- A floor robot's brush roll sweeps dirt backward and up into a throat behind it; this lip, just behind the roll, stops what would slip past underneath.
- Datum: centreline of a groove in a plastic bar, at the bar's lower face.
- Groove: 1.4 mm wide, 3 mm deep, 140.8 mm long. The opening in the bar's frame is 142 mm wide.
- Floor: 6.5 mm below the datum.
- Roll: axis 24.4 mm ahead and 12.5 mm above, radius 20.5 mm, turning.
- It is dragged forward at 0.3 m/s over tiles, joints and short carpet, and sometimes backward.
- Grit, hair, water and detergent.
- It should be replaceable without glue.
- 200,000 a year.

The section is the same from end to end, so the lip is extruded and cut to 141 mm, which just fills the groove's length. EPDM stands water and detergent and stays flexible.

A foot 1.6 mm wide presses into the 1.4 mm groove and holds by its squeeze, with no glue. From there the lip hangs straight down, 7.1 mm long and 0.8 mm thick. The bend gathers at the root, whose corners are rounded by 0.3 mm; on a hard floor the tip trails by about 2.7 mm, which stretches the rubber there by only some 6%.

The tip reaches 7.1 mm below the bar, 0.6 mm past the floor line. That keeps it in touch over small hollows with little drag. It trails when the robot drives forward and folds over toward the roll only in reverse. Even pushed up flat that way, its tip is 17.3 mm behind the roll's axis and 12.5 mm below it, so 21.3 mm away, which leaves 0.8 mm. A lip that slants forward and ends about 10 mm ahead of the groove is 3 mm clear of the roll's tips only while it hangs free. A hard floor bends it up and forward, which leaves about 2.3 mm; where the floor stands some 2 mm higher, as on carpet that the wheels sink into, it touches the turning roll. A steep lip that leaned forward would dig in on dry tiles. Two 1.6 mm holes are pierced through the root from front to back, 2 mm below the bar and 37 mm either side of the middle.

CAD program (CadQuery, mm):

```python
"""Squeegee, drawn upside down: z = 0 is the bar's lower face, +z points down to the floor and +y ahead to the roll."""

import cadquery as cq

SIDES = (1, -1)  # left, right

SQUEEGEE_L = 141
GUARD_RIB_X = 37
SQUEEGEE = [(-0.8, -3), (0.8, -3), (0.8, 0), (0.4, 0), (0.4, 7.1), (-0.4, 7.1), (-0.4, 0), (-0.8, 0)]  # the lip hangs straight, clear of the roll
SQUEEGEE_R = 0.3
SQUEEGEE_HOLES, SQUEEGEE_HOLE = [(s * GUARD_RIB_X, 2) for s in SIDES], 1.6

lip = (
    cq.Workplane("YZ")
    .workplane(offset=-SQUEEGEE_L / 2)
    .polyline(SQUEEGEE)
    .close()
    .extrude(SQUEEGEE_L)
    .edges(cq.selectors.BoxSelector((-1, -0.5, -0.1), (1, 0.5, 0.1)))
    .fillet(SQUEEGEE_R)
)

# from front to back
holes = cq.Workplane("XZ").pushPoints(SQUEEGEE_HOLES).circle(SQUEEGEE_HOLE / 2).extrude(1, both=True)

result = lip.cut(holes)
```
